Two spin-on filters, one for hydraulic oil and one for diesel, have to stand over the flat steel decks of a tractor. One part should serve both.

- Heights count from the deck's top. Each filter needs at least 30 mm of free room beneath its can, which unscrews downward.
- The oil filter is 230 high overall, the fuel filter 180. Each hangs by its head, the top 55 mm.
- Each head has a flat back with two M8 threads, 40 apart and level, at half the head's height.
- The oil filter weighs 3.5 kg full. Loosening a stuck can puts 30 N m on the stand about a vertical axis.
- Screws must be reachable from the side away from the filter.
- The deck can be welded to. The stand gets wet with oil and rain.
- Each machine takes two; 50 a year.

The unscrewing torque matters more than the weight. I fold a channel from 4 mm S235, 90 wide and 35 deep, and weld it upright on the deck.

As an open section it has about 152 x 4³ / 3 = 3,240 mm⁴ against twist. 30 N m then gives 37 MPa, and the weld at the foot stiffens it further.

The flanges point away from the filter. The head bears on the flat back of the web, and the screw heads sit between the flanges, where a key reaches them.

The stand is 265 high: 35 of room plus the oil filter's 230. Its upper pair of 9 mm holes is at 237.5 for the oil filter. A lower pair at 187.5 takes the fuel filter with the same room beneath. Four laser-cut holes cost less than a second part number.

The part in CadQuery (millimetres):

```python
"""Filter stand. A channel, welded upright on a deck. The oil filter's head hangs on its upper holes, the fuel filter's on the lower."""

import cadquery as cq

SIDES = (-1, 1)
CLEAR = {3: 3.4, 4: 4.5, 5: 5.5, 6: 6.6, 8: 9, 10: 11, 12: 13.5, 16: 17.5}
FILTER_SIZES = ((110, 120, 230), (90, 80, 180))
FILTER_HEAD = 55
FILTER_ROOM = 35
STAND_W, STAND_DEPTH, STAND_T, STAND_H = 90, 35, 4, FILTER_ROOM + FILTER_SIZES[0][2]

FILTER_BOLTS = [(k * 20, FILTER_ROOM + height - FILTER_HEAD / 2) for *_, height in FILTER_SIZES for k in SIDES]

channel = (
    cq.Workplane("XY")
    .box(STAND_W, STAND_DEPTH, STAND_H, centered=(True, False, False))
    .edges("|Z and <Y")
    .fillet(2 * STAND_T)
)
hollow = (
    cq.Workplane("XY", origin=(0, STAND_T, 0))
    .box(STAND_W - 2 * STAND_T, STAND_DEPTH, STAND_H, centered=(True, False, False))
    .edges("|Z and <Y")
    .fillet(STAND_T)
)

result = (
    channel.cut(hollow)
    .copyWorkplane(cq.Workplane("XZ"))
    .pushPoints(FILTER_BOLTS)
    .circle(CLEAR[8] / 2)
    .cutThruAll()
)
```
